A lift has two cross shafts with a crank at each end. Each crank stands on a support and is joined to its partner on the other shaft by a tie link.

All positions are from the shaft's centre. The shaft ends in a hexagon 20.96 mm across flats. The support turns on a 16 mm shoulder screw with M12 thread, 35 mm out, on the crank's outer side. The tie link turns on a 12 mm shoulder screw with M10 thread, 42 mm out and 111° round from the first, on the inner side. There are 18.5 mm between link and support. The frame lies 58 mm above the shaft, and over each front crank the end of an M8 bolt stands 1 mm out below it.

The support pushes with up to 2.1 kN. If the lift jams, one crank may have to pass 225 N m. It swings through 120° at every lift. Left and right should share one part. 200,000 a year.

Loads reverse little but repeat at every lift, and 200,000 a year pays for dies, so the crank is drop forged in C45. Faces, threads and hexagon are machined afterwards.

It is 18 mm thick, which uses the gap and leaves 0.25 mm to each neighbour. Both threads go right through and the shape is symmetrical about its middle plane, so the screws can enter from either face and one part fits both sides.

The hexagon is broached to 21 mm, 0.04 mm over the shaft. At 225 N m its flats bear about 120 MPa on average, well under the steel's yield. The hub is 38 mm across, which leaves (38 − 24.2)/2 = 6.9 mm over the hexagon's corners.

The eyes are 28 mm round the M12 and 23 mm round the M10. With its draft the smaller one has a radius of 12.3 mm. At the top of its swing it passes under the bolt's end with 57 − 42 − 12.3 = 2.7 mm to spare.

The model, in CadQuery:

```python
"""Crank."""

import math
import cadquery as cq

SHAFT_HEX = 21
THROW = 35
TIE_THROW = 42
BELL_ANGLE = 111
CRANK_T = 18


def tan(degrees):
    return math.tan(math.radians(degrees))


def polar(r, degrees):
    return r * math.cos(math.radians(degrees)), r * math.sin(math.radians(degrees))


FORGE_DRAFT = 5


def eye(at, d, t):
    r = d / 2
    return (
        cq.Workplane("XZ", origin=(*at, 0))
        .polyline([(0, -t / 2), (r, -t / 2), (r + t / 2 * tan(FORGE_DRAFT), 0), (r, t / 2), (0, t / 2)])
        .close()
        .revolve(360, (0, 0, 0), (0, 1, 0))
    )


def shank(a, b, wa, wb, t):
    """A forged bar from a to b, wa and wb wide at its ends, with rounded edges."""
    def cross(w):
        bulge = w / 2 + t / 2 * tan(FORGE_DRAFT)
        points = [(-t / 2, -w / 2), (0, -bulge), (t / 2, -w / 2), (t / 2, w / 2), (0, bulge), (-t / 2, w / 2)]
        return cq.Sketch().polygon(points + points[:1]).vertices("<X or >X").fillet(2).reset()

    along = cq.Vector(*b, 0) - cq.Vector(*a, 0)
    return (
        cq.Workplane(cq.Plane(origin=(*a, 0), xDir=(0, 0, 1), normal=along))
        .placeSketch(cross(wa), cross(wb).moved(cq.Location(cq.Vector(0, 0, along.Length))))
        .loft(ruled=True)
    )


CRANK_PINS = [((THROW, 0), 28, 12), (polar(TIE_THROW, -BELL_ANGLE), 23, 10)]  # place, eye, thread


def crank_forging():
    part = eye((0, 0), 38, CRANK_T)
    for at, d, _ in CRANK_PINS:
        part = part.union(eye(at, d, CRANK_T))
    for at, d, _ in CRANK_PINS:
        part = part.union(shank((0, 0), at, 33, d - 4, CRANK_T - 2))
    return part


part = crank_forging().cut(
    cq.Workplane("XY").polygon(6, 2 * SHAFT_HEX / math.sqrt(3)).extrude(CRANK_T, both=True)
)
for at, _, thread in CRANK_PINS:
    part = part.cut(cq.Workplane("XY").center(*at).circle(thread / 2).extrude(CRANK_T, both=True))

result = part
```
